A large screen with a flat plastic back is bolted to a robot's vacuum-formed chest. The chest is never quite flat, so the back should touch it only near the bolts.

- Four metal spacers, 10 mm in diameter and 10 mm long, stand on a 100 × 100 mm square. They pass through 6 mm of the screen's back, this part and 3 mm of chest, and carry the bolts' force.
- The screen's leads pass through a 25 mm hole at the centre of the square.
- The part is fixed to the screen's back before the screen is hung.
- 100 a year.

The spacers leave 10 − 6 − 3 = 1 mm for this part, and that is its thickness. It must keep that thickness under pressure for years, or the screen would work loose against the chest. So I take aluminium sheet, where foam or rubber would creep. Cut by laser, it needs no tool.

The plate is 130 mm square. That covers the four bolts with 15 mm beyond their centres, and leaves the rest of the screen's back 1 mm clear of the chest's unevenness. The corners are rounded by 10 mm.

The spacer holes are 11 mm, half a millimetre clear all round, so the shim never decides where the screen sits. The middle hole matches the 25 mm lead hole.

The part in FreeCAD (millimetres):

```python
"""Screen shim."""

import FreeCAD as App
import Part
from FreeCAD import Vector

SIDES = (1, -1)
MOUNT_PITCH = 100
MOUNT_LEAD = 25
SHIM = (130, 130, 1)  # keeps the flat back clear of the formed chest
MOUNT_SPACER_D = 10


def grid(x, y):
    return [(i * x / 2, j * y / 2) for i in SIDES for j in SIDES]


def circles(d, points):
    return [Part.makeCylinder(d / 2, SHIM[2], Vector(x, y, 0)) for x, y in points]


shim = Part.makeBox(*SHIM, Vector(-SHIM[0] / 2, -SHIM[1] / 2, 0))
corners = [
    e
    for e in shim.Edges
    if abs(e.Vertexes[0].X - e.Vertexes[-1].X) < 1e-6
    and abs(e.Vertexes[0].Y - e.Vertexes[-1].Y) < 1e-6
]
shim = shim.makeFillet(10, corners)
shim = shim.cut(circles(MOUNT_SPACER_D + 1, grid(MOUNT_PITCH, MOUNT_PITCH)))
shim = shim.cut(Part.makeCylinder(MOUNT_LEAD / 2, SHIM[2]))

result = shim
Part.show(result)
```
